At the back of a welding robot's base, a 4 mm steel plate with the cable sockets closes an opening. Please design the seal between them, for IP65 and a little gear grease.

With the opening's centre as datum: the opening is 196 × 76 mm with 12 mm corners, in a milled iron face. The plate is 240 × 116 mm with 8 mm corners. Eight M5 screws pull it on, at (±112, ±38) and (±42, ±50); their threads end blind in the iron, 10 mm deep. The plate is opened for service, so the seal should come off whole and go back on. The sockets sit on the plate's outside, and plate and sockets are placed for a gap of 1.2 mm between plate and face. One per robot, 150 a year.

A flat ring does it, cut from 1.5 mm NBR sheet, which stands grease. Squeezed to the 1.2 mm gap it gives up a fifth of its thickness: enough to seal, and it springs back when the plate comes off.

The outline follows the plate. The window is 200 × 80 mm, 2 mm back from the opening all round, to give the squeezed rubber room. This leaves a band at least 18 mm wide. Rubber keeps its volume, so at four fifths of its thickness the band, 18 to 20 mm wide, grows by a quarter: 2.2 to 2.5 mm on each side. A thin lip thus shows round the plate, and up to 0.5 mm reaches into the opening; neither harms the seal.

Eight 5.5 mm holes let the screws through. The tightest are those on the long edges, where 7.2 mm of rubber remains inside the hole and 5.2 mm outside. Every screw is thus ringed by rubber and ends in a blind hole, so no water gets in along its thread. Laser cutting needs no die at 150 a year.

The part in OpenSCAD (millimetres):

```openscad
// Connector gasket.

$fn = 96;

CLEAR_5 = 5.5;
GASKET_T = 1.5;
PORT_W = 240;
PORT_H = 116;
PORT_WINDOW = [196, 76];
PORT_PITCH = [224, 76];
PORT_SIDE_PITCH = [84, 100];

module box(w, h, r) {
    offset(r = r) square([w - 2 * r, h - 2 * r], center = true);
}

module grid(pitch) {
    for (x = [-1, 1], y = [-1, 1])
        translate([x * pitch[0] / 2, y * pitch[1] / 2]) children();
}

linear_extrude(GASKET_T)
    difference() {
        box(PORT_W, PORT_H, 8);
        grid(PORT_PITCH) circle(d = CLEAR_5);
        grid(PORT_SIDE_PITCH) circle(d = CLEAR_5);
        box(PORT_WINDOW[0] + 4, PORT_WINDOW[1] + 4, 14);
    }
```
